This sleeve turns a grinder's spindle into a cartridge that is built on the bench and pushed into the wheelhead. Datum: its axis and its front end, z running back.

- Head: bore 110, touching from z = 19 to 114 and from 454 to 606. Two M12 set screws press from the left at z = 74 and 494.
- Bearings, 80 outside: a front pair from z = 6 to 38, which locates the shaft, and a rear pair from 574 to 606, which must move with heat.
- Between the pairs the shaft assembly turns, up to 68 in diameter.
- End caps: 109 flanges on a 95 circle, six M6 in front and four behind. The rear cap's flange sits at z = 624.

The wheel, with its centre at z = -66, loads the spindle with 450 N at worst, at 1450 rpm. Accuracy at the wheel is everything. 200 a year.

The front bearings see about 450 x 656/568 = 520 N, so strength hardly matters; roundness and alignment do. I take C45 tube, turned, then ground outside and in both seats. The seats are H5 and held to 0.025 in position to the outside.

The outside is 109.98 for a sliding fit in the 110 bore. Each seat is 80. The front one ends in a shoulder at 38, and with the cap it clamps the pair. The rear seat starts at 570, 4 before the bearings, so nothing stops them when the shaft grows: 20 degrees over 568 mm make only 0.13.

Between the seats the bore is 72, 2 clear of the turning parts all round, and the wall is 19 thick. At the seats it is 15, which leaves 4.5 on each side of the M6 holes. Two spot faces, 13 wide and 2 deep, take the set screws, so that their marks cannot jam the sleeve in its bore.

The part in CadQuery (millimetres):

```python
"""Spindle sleeve. Here z = 0 is the middle of the wheel, 66 in front of the sleeve's front end; z runs back."""

import cadquery as cq

B7010 = (50, 80, 16)
SLEEVE_D = 110
SLEEVE_Z = (66, 690)
FRONT_PAIR, REAR_PAIR = 88, 656  # where the backs of each bearing pair meet
CAP_SCREW_D, CAP_SCREW_DEPTH = 6, 12
SLEEVE_FLAT = SLEEVE_D / 2 - 2
SLEEVE_SCREWS = [(0, 140), (0, 560)]

_, outside, wide = B7010
front, rear = SLEEVE_Z
front_step, rear_step = FRONT_PAIR + wide, REAR_PAIR - wide - 4  # the rear pair floats

sleeve = (
    cq.Workplane("XZ")
    .polyline([
        (outside / 2, front),
        ((SLEEVE_D - 0.02) / 2, front),
        ((SLEEVE_D - 0.02) / 2, rear),
        (outside / 2, rear),
        (outside / 2, rear_step),
        (72 / 2, rear_step),
        (72 / 2, front_step),
        (outside / 2, front_step),
    ])
    .close()
    .revolve(360, (0, 0, 0), (0, 1, 0))
)
sleeve = sleeve.faces("<Z or >Z").edges().chamfer(1)
sleeve = sleeve.edges(cq.selectors.RadiusNthSelector(0)).chamfer(1)

# seats of the set screws
seats = (
    cq.Workplane("YZ", origin=(-SLEEVE_FLAT, 0, 0))
    .pushPoints(SLEEVE_SCREWS)
    .circle(13 / 2)
    .extrude(-3)
)

# Tapped holes for the cap screws, at the major diameter
front_taps = (
    cq.Workplane("XY", origin=(0, 0, front))
    .polarArray(95 / 2, 0, 360, 6)
    .circle(CAP_SCREW_D / 2)
    .extrude(CAP_SCREW_DEPTH)
)
rear_taps = (
    cq.Workplane("XY", origin=(0, 0, rear))
    .polarArray(95 / 2, 0, 360, 4)
    .circle(CAP_SCREW_D / 2)
    .extrude(-CAP_SCREW_DEPTH)
)

result = sleeve.cut(seats).cut(front_taps).cut(rear_taps)
```
